At each end of a magnet rotor sits a disc that keeps the magnets in their pockets. It also has to give up metal when the rotor is balanced, and must stay at its angle afterwards.

Datum: the end face of the rotor iron, on the axis. The iron is 138 across, and its magnet pockets reach out to radius 67. It turns inside a stator bore of 140 at up to 4000 rpm. The shaft is 65.04 there, with two opposite keys, 10 wide, whose tops are 35.5 from the axis. A steel ring, 85 across, presses on the disc's outer face. Disc and ring share 20 mm along the shaft. The remaining unbalance of the 40 kg rotor may be 240 g mm, and one correction should be able to take out about 170. The rotor can reach 150 °C. 800 a year.

The disc touches the ends of the magnets' iron, so a magnetic steel would short their flux. Stainless 304 doesn't, and it can be drilled for balance.

It is a flat part: laser-cut from 6 mm plate, with its bore machined to centre on the shaft. At 136 mm across it covers the pockets by 1 mm and stays inside the rotor's own outline.

Six millimetres allow a flat-bottomed balancing hole 10 across and 4.5 deep. Near the rim, at radius 61, that removes 353 mm³ × 7.9 mg × 61 = 170 g mm, and 1.5 mm of metal still covers the pockets. It takes an end mill or a flat-bottomed drill: the point of a common 118° drill goes 3 mm deeper and would break through to the pockets. Stopped with its point at 4.5 mm, such a drill takes out only about 95 g mm.

The bore of 65.1 slides over the shaft with 0.06 mm of play. Two opposite keyways, 10.3 wide and reaching 35.8 from the axis, clear the keys by 0.3 and fix the angle, so a drilled correction stays where it was made. The plate is symmetrical and serves at both ends.

CAD program (build123d, mm):

```python
"""End plate."""

from build123d import *

SEAT_D = 65
KEY_PLAY = 0.3
PLATE_OD, PLATE_BORE, PLATE_T = 136, 65.1, 6
ROTOR_KEY = (10, 8, 310, 5, 290)
HUB_KEYWAY = 3.3  # how far each keyway reaches beyond the seat's radius


def rotor_keyways():
    with BuildSketch() as keyways:
        RectangleRounded(ROTOR_KEY[0] + KEY_PLAY, SEAT_D + 2 * HUB_KEYWAY, 0.4)
    return keyways.sketch


def end_plate_section(stock=0):
    """Keyed, so that it keeps its angle once the rotor is balanced: a flat-bottomed hole 10 x 4.5 near its rim takes out 170 g mm, and a quarter of the rim 1200."""
    keyways = rotor_keyways()
    with BuildSketch() as section:
        Circle(PLATE_OD / 2)
        Circle(PLATE_BORE / 2 - stock, mode=Mode.SUBTRACT)
        add(keyways, mode=Mode.SUBTRACT)
    return section.sketch


with BuildPart() as plate:
    extrude(end_plate_section(), amount=PLATE_T)

result = plate.part
```
